Between a robot's shoulders and its head stands one post, through which the head's three cables of up to 4 mm pass with their plugs. Below it is a 4 mm steel flange with a 36 mm bore, and 133 mm higher the underside of a steel fork, 44 mm deep fore and aft, with a 30 mm cable hole. Covers leave a way of 114 x 48 mm round it. A visitor may push the head in any direction with 100 N, up to 340 mm above the post's foot; 100 a year.

The push can come from any side and the cables want the middle, so a round tube is the natural section. Mild steel welds straight to the flange and the fork, and two square saw cuts make the piece.

A diameter of 40 mm leaves 2 mm of the fork's depth on each side for a weld fillet, and 4 mm to the covers. With a 2 mm wall the bore is 36 mm, in line with the flange's, so plugs don't catch on an edge there. At the top the fork's 30 mm hole leaves a ledge of 3 mm all round, and a plug that comes from below must be guided past it.

At the foot the push makes 100 × 340 = 34,000 N mm. The section modulus is 2,160 mm³, so the stress is 16 MPa, far below the 235 MPa at which this steel yields. A thinner wall would carry it too, but 2 mm is easier to weld without burning through. The length is the full 133 mm between flange and fork.

The model, in build123d:

```python
"""Neck post."""

from build123d import *

TILT_Z = 1127
SHOULDER_Z = 921
SHOULDER_T = 5
SHOULDER_TOP = SHOULDER_Z + SHOULDER_T
POST_D = 40
POST_WALL = 2
POST_FLANGE_T = 4
FORK_DROP = 64
STANDING = (Align.CENTER, Align.CENTER, Align.MIN)
POST_LENGTH = TILT_Z - FORK_DROP - SHOULDER_TOP - POST_FLANGE_T
outer = POST_D
bore = POST_D - 2 * POST_WALL
height = POST_LENGTH

with BuildPart() as part:
    Cylinder(outer / 2, height, align=STANDING)
    Cylinder(bore / 2, height, align=STANDING, mode=Mode.SUBTRACT)

result = part.part
```
